- A filling machine's stand has a cross bar at each end, joining two posts to two levelling feet. Two per machine, 600 a year.
- Datum: middle of the bar's upper face, 67 mm above the floor; x along the bar, y along the machine.
- Posts: 25 x 50 mm hollow sections at x ±117, the 50 along y, each with two M6 threads 30 mm apart along y.
- Feet: M12 studs on the posts' axes, their tops 66 mm above the floor, with lock nuts 18 mm across flats. Each foot's plate has 9.6 mm anchor holes 30.4 mm before and behind its stud; these must stay open from above.
- A lengthwise tie meets one long side. Its angles take M6 screws at x ±42, 12.5 mm below the datum.
- Load on one bar at worst: 42 kg of honey and about 30 kg of machine, 710 N.
- Floor is wet-cleaned.

Posts and feet share the same axes, so the 710 N passes straight down through the bar, which hardly bends. What it needs is depth for threads and flat faces. A piece of 50 x 25 mm 6061 flat bar has both, so I saw it to 288 mm, drill and tap it, and anodise it.

The 25 mm thickness gives the M12 foot studs 24 mm of thread. The 50 mm width matches the posts and is also close to the limit: the anchor holes begin 25.6 mm from the middle, so a wider bar would cover them.

Each post is held by two M6 screws from below. Their heads are sunk 7 mm deep, so the foot's lock nut, whose corners pass over them, can lie flat against the bar.

Two 6.6 mm holes run across the full width at x ±42, at half height, for the tie's screws. Nuts on those screws clamp the bar itself, with no thread to strip.

The model, in FreeCAD:

```python
"""Foot bar."""

import FreeCAD as App
import Part
from FreeCAD import Vector

STAND_POSTS = 234
STAND_BAR_L = 288
BAR_W, BAR_T, BAR_PORTS = 50, 25, 30
SPINE_BOLTS = 84
UP = Vector(0, 0, 1)
REAR = Vector(0, 1, 0)
SIDES = (-1, 1)


def grid(dx, dy):
    return [(i * dx / 2, j * dy / 2) for i in SIDES for j in SIDES]


def drill(shape, d, depth, places, way=UP):
    """Holes that go in against way."""
    return shape.cut([Part.makeCylinder(d / 2, depth, p, way * -1) for p in places])


def stand_bar(length):
    """Drawn upside down: the posts meet its face z = 0, and z points to the floor."""
    bar = Part.makeBox(length, BAR_W, BAR_T, Vector(-length / 2, -BAR_W / 2, 0))
    for x, y in grid(STAND_POSTS, BAR_PORTS):
        bar = bar.cut(Part.makeCylinder(3.3, BAR_T, Vector(x, y, 0)))
        bar = bar.cut(Part.makeCylinder(5.5, 7, Vector(x, y, BAR_T - 7)))
    return bar


def make_foot_bar():
    bar = stand_bar(STAND_BAR_L)
    bar = drill(bar, 12, BAR_T, [Vector(k * STAND_POSTS / 2, 0, BAR_T) for k in SIDES])
    bar = drill(bar, 6.6, BAR_W, [Vector(k * SPINE_BOLTS / 2, BAR_W / 2, BAR_T / 2) for k in SIDES], REAR)
    return bar.removeSplitter()


result = make_foot_bar()
Part.show(result)
```
